- What it does: covers the step between an octocopter arm's coupling and its thinner tube, keeps rain off the joint and gives the hand something to hold. It carries no flight load.
- Zero is the coupling's mating face; distances run outward along the arm.
- Coupling: a flange ends at 2.5 mm; behind it a ferrule 61.5 mm across runs to 29 mm.
- Arm tube: 55 mm outside, runs on through the part.
- Four M3 countersunk screws at 23 mm, 90° apart, go through the part into the ferrule.
- A locking ring with a 75 mm bore slides and turns over the first part of its length, so nothing may stand proud there.
- The body's stub on the other side of the ring is 74 mm across; the outside should match it.
- Sun, rain, dust. 240 a year.

The part is a thin hollow cover with inward bosses, an awkward shape to machine. Sintered PA12 makes it in one piece without a tool, and paint protects it from the sun.

The outside is a 74 mm cylinder up to 32 mm, which the ring slides on with 0.5 mm of clearance. From there a cone runs down to the tube at 56 mm, where an edge of 0.8 mm is left.

The wall is 1.5 mm along the cylinder. At the inner end a short land, bored 61.8 mm, centres the sleeve on the ferrule; at the outer end it closes on the tube with 0.15 mm for adhesive.

Between skin and ferrule there is a hollow that a screw would crush. Four bosses, 9 mm across, fill it under the screws, down to 0.15 mm from the ferrule. The countersinks are 7 mm wide and let the heads lie just below the skin, clear of the ring.

CAD program (CadQuery, mm):

```python
"""Root sleeve."""

import math

import cadquery as cq

GLUE = 0.15
STUB_D = 74
SLEEVE_SCREW_R = 475
SCREW_CLOCK = (45, 135, 225, 315)  # round the arm, from its top
SINK_D = 7
JOINT_R = 452
FLANGE_T = 2.5
FERRULE_D = 61.5
FERRULE_END = 29
SLEEVE_CONE, SLEEVE_END = 484, 508
SLEEVE_WALL, SLEEVE_BOSS_D = 1.5, 9
INNER_D = 55
CLEAR = {3: 3.4, 4: 4.5}


def round_arm(radius, z, clock=SCREW_CLOCK):
    """Places round an arm's axis, z pointing away from it."""
    planes = []
    for a in clock:
        out = cq.Vector(math.cos(math.radians(a)), math.sin(math.radians(a)), 0)
        planes.append(cq.Plane(out * radius + cq.Vector(0, 0, z), (0, 0, -1), out))
    return planes


def turned(outside, inside):
    """A round piece, from its outer and inner contour, both running up z."""
    return (
        cq.Workplane("XZ")
        .polyline(outside + inside[::-1])
        .close()
        .revolve(360, (0, 0, 0), (0, 1, 0))
    )


TUBE_SEAT_R = INNER_D / 2 + GLUE

cone, end, bore = SLEEVE_CONE - JOINT_R, SLEEVE_END - JOINT_R, FERRULE_D / 2 + GLUE
skin = STUB_D / 2 - SLEEVE_WALL
outside = [(STUB_D / 2, FLANGE_T), (STUB_D / 2, cone), (TUBE_SEAT_R + 0.8, end)]
inside = [(bore, FLANGE_T), (bore, FLANGE_T + 2), (skin, FLANGE_T + 2), (skin, cone - 0.5), (TUBE_SEAT_R, end - 3), (TUBE_SEAT_R, end)]

sleeve = (
    turned(outside, inside)
    .edges(cq.selectors.NearestToPointSelector((0, 0, cone)))
    .fillet(4)
)
for plane in round_arm(skin + 0.5, SLEEVE_SCREW_R - JOINT_R):
    boss = cq.Workplane(plane).circle(SLEEVE_BOSS_D / 2).extrude(-(skin + 0.5 - TUBE_SEAT_R))
    sleeve = sleeve.union(boss)
sleeve = sleeve.cut(cq.Workplane("XY").cylinder(2 * FERRULE_END, bore))
for plane in round_arm(STUB_D / 2, SLEEVE_SCREW_R - JOINT_R):
    sleeve = sleeve.copyWorkplane(cq.Workplane(plane)).cskHole(CLEAR[3], SINK_D, 90, depth=8)

result = sleeve
```
